This flat frame joins the four motors of a palm-sized racing quadcopter and carries its electronics; 200 are needed a year, each under 3.5 g. From the centre of its top face, nose toward -y, the motors stand at (±23, ±23) mm, each held from below by three M1.4 screws on a 6.6 mm circle, one of them pointing outward along the diagonal, with a 1.9 mm washer and shaft end reaching 0.8 mm below the motor's foot; four 2.52 mm steel sleeves are pressed in at (±18, 0) and (0, ±18), and four 5.5 x 3.2 mm sockets hang through at (±11.6, ±4.3), turned 25 degrees with their outer ends toward the x axis. Soft motor leads pass down beside each motor, and any motor may be pushed down with 20 N while the craft is held by its middle.

Twenty newtons at the end of an arm, within 3.5 g, calls for a strong, light sheet: 7075-T6, 1.5 mm thick. Two outer struts, 1.7 mm wide, carry each motor. Each takes 10 N, about 17 mm from its narrow root, which gives 170 / (1.7 x 1.5² / 6) = 270 MPa, against a yield of about 500.

Seven windows remove what the struts and braces don't need. The two side windows also clear the sockets by about 0.6 mm, and the four beside the motors pass the leads. Their corners have radii of 0.9 mm or more, so a small cutter routes everything in one set-up.

The sleeve holes are reamed to 2.5 mm for a 0.02 mm press fit, keep about 1 mm of wall, and have a 0.3 mm lead-in. A 2.6 mm hole under each motor frees its washer and shaft end. Tumbling takes off edges that would cut the leads. Each pad also has a spike with a 1.6 mm hole.

CAD program (FreeCAD, mm):

```python
"""Frame plate."""

import FreeCAD as App
import Part
from FreeCAD import Vector
from math import cos, radians, sin, sqrt, tan

WHEELBASE = 65
ARM = WHEELBASE / 2 / sqrt(2)
STACK_SQUARE = 25.5  # whoop board pattern, turned 45 degrees
STACK_R = STACK_SQUARE / sqrt(2)
STACK = [(0, -STACK_R), (STACK_R, 0), (0, STACK_R), (-STACK_R, 0)]
ROTORS = [("front left", 1, -1, 1, 51, "black"), ("rear left", 1, 1, -1, 18, "red"),
          ("rear right", -1, 1, 1, 55, "red"), ("front right", -1, -1, -1, 53, "red")]
PLATE_T = 1.5
PLATE_EDGE = [(19.4, 0, 25), (24.1, 17.8, 1), (25.4, 19.3, 1.3), (24.6, 22.5, 4), (27.1, 25.3, 1.3), (25.8, 26.9, 1.3),
              (23.1, 27, 3), (20.9, 31, 0.4), (20.6, 26.3, 3), (19.1, 25.1, 1.3), (17.8, 24.1, 1), (0, 19.4, 25)]
MOTOR_WINDOW = [(18.6, 3.7, 1.6), (22.4, 17.9, 3), (21.8, 20.3, 2), (20.3, 21.8, 2), (17.9, 22.4, 3), (3.7, 18.6, 1.6)]
SIDE_WINDOW = [(6.3, -13.7, 0.9), (15.8, -4.4, 1), (15.8, 4.4, 1), (6.3, 13.7, 0.9)]
MIDDLE_WINDOW = (9.2, 31.6, 0.9)
MOTOR_HOLE = 1.6
CLIP_RELIEF = 2.6
SPIKE_HOLE_AT, SPIKE_ANGLE = 3.9, 105
MOTOR_PCD = 6.6
SLEEVE_D = 2.5
ENTRY = 0.3  # lead-in of the holes that take a sleeve


def rounded(corners):
    """A face through corners (x, y, radius)."""
    points = [Vector(x, y, 0) for x, y, _ in corners]
    arcs = []
    for i, (_, _, r) in enumerate(corners):
        p = points[i]
        to_last = (points[i - 1] - p).normalize()
        to_next = (points[(i + 1) % len(points)] - p).normalize()
        half_angle = to_last.getAngle(to_next) / 2
        setback = r / tan(half_angle)
        inward = (to_last + to_next).normalize()
        arcs.append((p + to_last * setback, p + inward * (r / sin(half_angle) - r), p + to_next * setback))
    edges = []
    for i, (start, middle, end) in enumerate(arcs):
        edges.append(Part.Arc(start, middle, end).toShape())
        edges.append(Part.LineSegment(end, arcs[(i + 1) % len(arcs)][0]).toShape())
    return Part.Face(Part.Wire(edges))


def both_sides(half):
    """Corners on the +x side, completed by their mirror images."""
    return half + [(-x, y, r) for x, y, r in reversed(half) if x]


def four_sides(quarter):
    """Corners from the +x axis to the +y axis, completed all round."""
    upper = both_sides(quarter)
    return upper + [(x, -y, r) for x, y, r in reversed(upper) if y]


def polar(r, angle):
    return r * cos(radians(angle)), r * sin(radians(angle))


QUARTERS = [(sx, sy) for _, sx, sy, *_ in ROTORS]
MOTOR_CENTRES = [(sx * ARM, sy * ARM) for sx, sy in QUARTERS]
MOTOR_SCREWS = [(sx * (ARM + dx), sy * (ARM + dy)) for sx, sy in QUARTERS for dx, dy in (polar(MOTOR_PCD / 2, 45 + 120 * k) for k in range(3))]
SPIKE_HOLES = [(sx * (ARM + dx), sy * (ARM + dy)) for sx, sy in QUARTERS for dx, dy in [polar(SPIKE_HOLE_AT, SPIKE_ANGLE)]]
PLATE_HOLES = {MOTOR_HOLE: MOTOR_SCREWS + SPIKE_HOLES, CLIP_RELIEF: MOTOR_CENTRES}

down = Vector(0, 0, -PLATE_T)
plate = rounded(four_sides(PLATE_EDGE)).extrude(down)

windows = [rounded([(sx * x, sy * y, r) for x, y, r in MOTOR_WINDOW]) for sx, sy in QUARTERS]
windows += [rounded([(sx * x, y, r) for x, y, r in SIDE_WINDOW]) for sx in (1, -1)]
width, height, radius = MIDDLE_WINDOW
windows.append(rounded(four_sides([(width / 2, height / 2, radius)])))
plate = plate.cut([window.extrude(down) for window in windows])

holes = []
for d, places in PLATE_HOLES.items():
    for x, y in places:
        holes.append(Part.makeCylinder(d / 2, PLATE_T, Vector(x, y, -PLATE_T)))
for x, y in STACK:
    holes.append(Part.makeCylinder(SLEEVE_D / 2, PLATE_T - ENTRY, Vector(x, y, -PLATE_T)))  # reamed H7
    holes.append(Part.makeCone(SLEEVE_D / 2, SLEEVE_D / 2 + ENTRY, ENTRY, Vector(x, y, -ENTRY)))
plate = plate.cut(holes)

result = plate
Part.show(result)
```
